This motor-side half of a 47 mm mecanum wheel holds one end of nine steel pins, 1.6 x 24 mm, which must stand by themselves while rollers are threaded on. With heights taken from the wheel's middle plane toward the motor, the pins' middles lie at height 0 on a 19 mm radius, every 40° from 0°, leaning 45° with their near ends anticlockwise as seen from the motor; each roller is 9 mm thick, 7 mm at its ends and 19.2 mm long, and may carry 15 N. A hexagonal driver, 6.35 mm across flats at height 1 and 6.5 mm at 9.5, brings 0.055 N·m; the other half enters with a disc to height 1, tapering from 23.9 mm across at height 0 to 23.3 mm at its end, a 2.4 mm peg at 0° to height 3.4 and pilots for 2 x 8 mm tapping screws at 45°, 135°, 225° and 315°, all on an 8.8 mm radius. 10,000 a year.

Everything here opens along the wheel's axis, so a plain two-part mould makes it in ABS without slides.

Each pin end sits in a blind slot in a teardrop lobe. The slot is 1.5 mm wide for a 1.6 mm pin, a press seat that keeps the pin standing, and its mouth flares like a funnel. If a roller's end takes the whole 15 N, the 2.2 mm long seat sees 15/(1.6 × 2.2) = 4.3 MPa. The lobes reach 23.0 mm radius, 0.5 mm inside the wheel's outline. Rollers have 0.45 mm of room around them and 0.2 mm at each end.

The middle boss, 10.6 mm across, guides the driver over 8.5 mm with 0.1 mm clearance per flat. The floor is 2.8 mm thick above the 1 mm recess for the disc. Screw heads are sunk 1.4 mm into it, and a 2.6 mm hole takes the peg, which lines up the slots of both halves.

CAD program (build123d, mm):

```python
"""Inner hub A."""

from functools import cache
from math import cos, radians, sin, tan
from build123d import *

ON_BASE = (Align.CENTER, Align.CENTER, Align.MIN)
HANGING = (Align.CENTER, Align.CENTER, Align.MAX)
DRAFT = 1
COVE = 0.6
WHEEL_R = 23.5
HALF_TRACK = 57
ROLLERS, ROLLER_SKEW, ROLLER_R, ROLLER_END_R, TREAD_L = 9, 45, 4.5, 3.5, 18.6
ROLLER_CIRCLE_R = WHEEL_R - ROLLER_R
CORE_L = 19.2
PIN_D = 1.6
PIN_L = 24
ROLLER_GAP, ROLLER_END_PLAY, PIN_PLAY, PIN_GRIP = 0.45, 0.2, 0.1, 0.1
SLOT_MOUTH, SLOT_FLARE, SLOT_END_FLARE = 3, 25, 10  # each pin slot opens like a funnel
PIN_SLOTS = {  # room toward the axle, away from it, over the pin and beyond its end, and the height at which the funnel ends
    "inner": (-PIN_GRIP / 2, -PIN_GRIP / 2, 0, 0, 6.7),  # a press seat: each pin stands by itself while the wheel is open
    "outer": (PIN_PLAY / 5, 2 * PIN_PLAY, PIN_PLAY, 2 * PIN_PLAY, 7.2)}  # the play lies outward, so a loaded roller keeps the lobes off the floor
HUB_H, HUB_PARTING, DRUM_R, RIM_R, RECESS_R, FLOOR_R = 10.9, 9, 13.8, 17.6, 12.7, 12.2
LOBE = [  # degrees from the roller's middle, tip radius, half depth, lowest and highest z
    (10, 19.6, 1.4, 8.0, 9.2), (12.5, 21.1, 2.4, 6.7, 9.8), (16, 22.5, 3.3, 5.5, 10.9), (21, 23.0, 3.6, 4.9, 11.4), (26, 22.8, 3.6, 5.4, 11.3),
    (32, 21.7, 3.3, 6.8, 11.1), (40, 20.0, 2.9, 7.8, 10.8), (48, 18.4, 2.2, 8.3, 10.4), (56, 17.0, 1.4, 8.6, 9.7)]
BLEND_RUN, BLEND_FALL = 1.35, 0.3  # a lobe's inner flank: its length and its drop, as parts of the lobe's depth and height
FIN = [  # the ridge behind each pin slot, in the same terms
    (20, 19.6, 2.4, 6.2, 9.8), (24, 21.2, 3.2, 4.5, 10.0), (28, 21.4, 3.3, 4.3, 10.0), (33, 20.6, 3.1, 5.2, 9.9),
    (40, 19.1, 2.6, 6.6, 9.8), (47, 17.6, 2.0, 7.7, 9.6), (53, 16.4, 1.4, 8.3, 9.4)]
EGG = [  # half a section: part of its depth in from the tip, part of its height, and the way on from there
    (0, 0, 0, 1), (0.08, 0.55, -0.3, 0.9), (0.42, 0.9, -0.85, 0.4), (1, 1, -1, 0), (1.6, 0.8, -0.8, -0.6), (1.9, 0.4, -0.4, -0.9)]
SPIGOT_R, SPIGOT_H, PEG_D, PEG_H = 11.7, 1, 2.4, 2.4
INNER_FLOOR, OUTER_FLOOR, HUB_PLAY = 3.8, 1.2, 0.1
HUB_BOSS_D, HUB_BOSS_TOP = 10.6, 9.5
HUB_SCREW_R, HUB_SCREWS, HUB_SCREW_SEAT, HUB_SCREW_L = 8.8, 4, 2.4, 8
SCREW_BOSS_D, SCREW_BOSS_TOP, PILOT_D = 4.2, 7.6, 1.6
WHEEL_SCREW_SEAT = 2
ADAPTER_AF, ADAPTER_FROM, ADAPTER_DRAFT = 6.6, 41.5, 0.5
ADAPTER_L = HALF_TRACK - SPIGOT_H - ADAPTER_FROM


def roller_seat(hand="A"):
    """The first roller's place in its wheel, z along the pin."""
    return Pos(ROLLER_CIRCLE_R, 0, 0) * Rot(-ROLLER_SKEW if hand == "A" else ROLLER_SKEW, 0, 0)


def barrel(gap=0.0, length=TREAD_L):
    """The roller's outside: an arc whose envelope round the wheel is a circle."""
    with BuildPart() as body:
        with BuildSketch(Plane.XZ):
            with BuildLine():
                ThreePointArc((ROLLER_END_R + gap, -length / 2), (ROLLER_R + gap, 0), (ROLLER_END_R + gap, length / 2))
                Polyline((ROLLER_END_R + gap, length / 2), (0, length / 2), (0, -length / 2), (ROLLER_END_R + gap, -length / 2))
            make_face()
        revolve(axis=Axis.Z)
    return body.part


def teardrop(rows, blended=False):
    """A lobe, lofted through egg-shaped sections that are widest at the mould's parting. Blended, its crown flows into the hub's face."""
    with BuildPart() as lobe:
        for angle, tip, depth, low, high in rows:
            over, under = high - HUB_PARTING, HUB_PARTING - low
            points = [(tip - i * depth, HUB_PARTING - h * under) for i, h, _, _ in EGG[:0:-1]] + [(tip - i * depth, HUB_PARTING + h * over) for i, h, _, _ in EGG]
            ways = [(-u * depth, v * under) for _, _, u, v in EGG[:0:-1]] + [(u * depth, v * over) for _, _, u, v in EGG]
            if blended:
                run, fall = BLEND_RUN * depth, BLEND_FALL * over
                points[-2:] = [(tip - depth - run / 2, high - 0.4 * fall), (tip - depth - run, high - fall)]
                ways[-2:] = [(-run, -1.2 * fall)] * 2
            with BuildSketch(Plane.XZ.rotated((0, 0, angle))):
                with BuildLine():
                    add(Edge.make_spline([Vector(p) for p in points], [Vector(w) * 0.55 for w in ways], parameters=list(range(len(points))), scale=False))
                    Line(points[-1], points[0])
                make_face()
        loft()
    return lobe.part


@cache
def hub_blank():
    """Drum, rim and the nine lobes, before the rollers' rooms are cut."""
    lobe, fin = teardrop(LOBE, blended=True), teardrop(FIN)
    with BuildPart() as blank:
        with BuildSketch(Plane.XZ) as wall:
            with BuildLine():
                Polyline((RIM_R - 1.9, HUB_H), (RECESS_R, HUB_H), (FLOOR_R, INNER_FLOOR), (FLOOR_R - 0.1, 0), (DRUM_R, 0), (DRUM_R + 0.3, 5), (RIM_R - 0.5, HUB_PARTING - 1.2))
                RadiusArc((RIM_R - 0.5, HUB_PARTING - 1.2), (RIM_R, HUB_PARTING), -1.8)
                RadiusArc((RIM_R, HUB_PARTING), (RIM_R - 1.9, HUB_H), -2)
            make_face()
            fillet(wall.vertices().sort_by_distance((RECESS_R, HUB_H))[0], 0.6)
        revolve(axis=Axis.Z)
        with PolarLocations(0, ROLLERS):
            add(lobe + fin)
    return blank.part


def pin_slot(half):
    """The blind slot for a pin's end. It opens toward the wheel's middle, as the mould draws and as the wheel is closed."""
    inward, outward, over, beyond, throat = PIN_SLOTS[half]
    side, root, end = PIN_D / 2 + over, TREAD_L / 2 - 1, PIN_L / 2 + beyond
    at = lambda along, up: (along * sin(radians(ROLLER_SKEW)) - up * cos(radians(ROLLER_SKEW)), along * cos(radians(ROLLER_SKEW)) + up * sin(radians(ROLLER_SKEW)))
    (heel_y, heel_z), flare = at(end, -side), (throat - SLOT_MOUTH) * tan(radians(SLOT_FLARE))
    near, far = ROLLER_CIRCLE_R - PIN_D / 2 - inward, ROLLER_CIRCLE_R + PIN_D / 2 + outward
    with BuildPart() as slot:
        with BuildSketch(Plane.YZ):
            Polygon((at(root, side)[0], SLOT_MOUTH), (heel_y + (heel_z - SLOT_MOUTH) * tan(radians(SLOT_END_FLARE)), SLOT_MOUTH),
                    (heel_y, heel_z), at(end, side), at(root, side), align=None)
        extrude(amount=WHEEL_R)
        with BuildSketch(Plane.XZ):
            Polygon((near - flare, SLOT_MOUTH), (far + flare, SLOT_MOUTH), (far, throat), (far, HUB_H), (near, HUB_H), (near, throat), align=None)
        extrude(amount=-WHEEL_R, mode=Mode.INTERSECT)
    return slot.part


@cache
def roller_room(half):
    """What one roller and the end of its pin take from that half of the hub."""
    face, width = CORE_L / 2 + ROLLER_END_PLAY, ROLLER_END_R + ROLLER_GAP - 0.05
    roller, slot = roller_seat() * barrel(ROLLER_GAP, 2 * face), pin_slot(half)
    with BuildPart() as room:
        add(roller)
        with BuildSketch(Plane(roller_seat()).offset(face)):  # open under the roller's end, for the mould
            Polygon((-width, 0), (width, 0), (width + 0.3, 6), (-width - 0.3, 6), align=None)
        extrude(amount=-face / 2)
        add(slot)
    return room.part


@cache
def hub_rim(half):
    blank, room = hub_blank(), roller_room(half)
    with BuildPart() as rim:
        add(blank)
        with PolarLocations(0, ROLLERS):
            add(room, mode=Mode.SUBTRACT)
    return rim.part


def adapter_apothem(along):
    return ADAPTER_AF / 2 - along * tan(radians(ADAPTER_DRAFT))


def web(thickness, boss_top, taper):
    """A hub's floor, coved into its middle boss and into the wall of the recess."""
    boss, wall = HUB_BOSS_D / 2, FLOOR_R + 0.05
    with BuildPart() as floor:
        with BuildSketch(Plane.XZ) as section:
            Polygon((0, 0), (RECESS_R, 0), (RECESS_R, thickness + 2 * COVE), (wall + 0.1, thickness + 2 * COVE), (wall, thickness), (boss, thickness),
                    (boss - (boss_top - thickness) * tan(radians(taper)), boss_top), (0, boss_top), align=None)
            fillet([v for v in section.vertices() if 0 < v.X < RECESS_R and min(abs(v.Y - thickness), abs(v.Y - boss_top)) < 0.01], COVE)
        revolve(axis=Axis.Z)
    return floor.part


@cache
def inner_floor():
    """The inner half's web, with the hexagon boss, the screw seats and the hole for the peg."""
    plain = web(INNER_FLOOR, HUB_BOSS_TOP, DRAFT)
    with BuildPart() as floor:
        add(plain)
        Cone(SPIGOT_R + 0.35, SPIGOT_R + 0.05, SPIGOT_H, align=ON_BASE, mode=Mode.SUBTRACT)
        with BuildSketch(Plane.XY.offset(SPIGOT_H)):
            RegularPolygon(adapter_apothem(ADAPTER_L) + HUB_PLAY, 6, major_radius=False)
        with BuildSketch(Plane.XY.offset(HUB_BOSS_TOP)):
            RegularPolygon(adapter_apothem(ADAPTER_L + SPIGOT_H - HUB_BOSS_TOP) + HUB_PLAY, 6, major_radius=False)
        loft(mode=Mode.SUBTRACT)
        chamfer(floor.edges().filter_by(GeomType.LINE).group_by(Axis.Z)[-1], 0.3)
        with Locations((0, 0, INNER_FLOOR)):
            with PolarLocations(HUB_SCREW_R, HUB_SCREWS, 45):
                CounterBoreHole(1.1, 2.15, INNER_FLOOR - HUB_SCREW_SEAT)
            with Locations((HUB_SCREW_R, 0)):
                Hole(PEG_D / 2 + HUB_PLAY)
    return floor.part


@cache
def outer_floor():
    """The outer half's web, with spigot and peg, four screw bosses and the seat of the wheel screw."""
    plain = web(OUTER_FLOOR, WHEEL_SCREW_SEAT, 30 * DRAFT)
    with BuildPart() as floor:
        add(plain)
        Cone(SPIGOT_R - 0.05, SPIGOT_R + 0.25, SPIGOT_H, align=HANGING)
        with Locations((HUB_SCREW_R, 0, -SPIGOT_H)):
            Cone(PEG_D / 2 - 0.2, PEG_D / 2, PEG_H, align=HANGING)
        with PolarLocations(HUB_SCREW_R, HUB_SCREWS, 45):
            Cone(SCREW_BOSS_D / 2 + 0.15, SCREW_BOSS_D / 2, SCREW_BOSS_TOP, align=ON_BASE)
            with Locations((0, 0, -SPIGOT_H)):
                Cone(PILOT_D / 2 + 0.04, PILOT_D / 2 - 0.04, HUB_SCREW_L + SPIGOT_H - HUB_SCREW_SEAT + 0.7, align=ON_BASE, mode=Mode.SUBTRACT)
        Cylinder(1.1, 4 * WHEEL_SCREW_SEAT, mode=Mode.SUBTRACT)
    return floor.part


def hub_floor(half):
    return inner_floor() if half == "inner" else outer_floor()


half = "inner"
hand = "A"

rim, floor = hub_rim(half), hub_floor(half)
with BuildPart() as hub:
    add(rim)
    add(floor)
    if hand == "B":
        mirror(about=Plane.XZ, mode=Mode.REPLACE)

result = hub.part
```
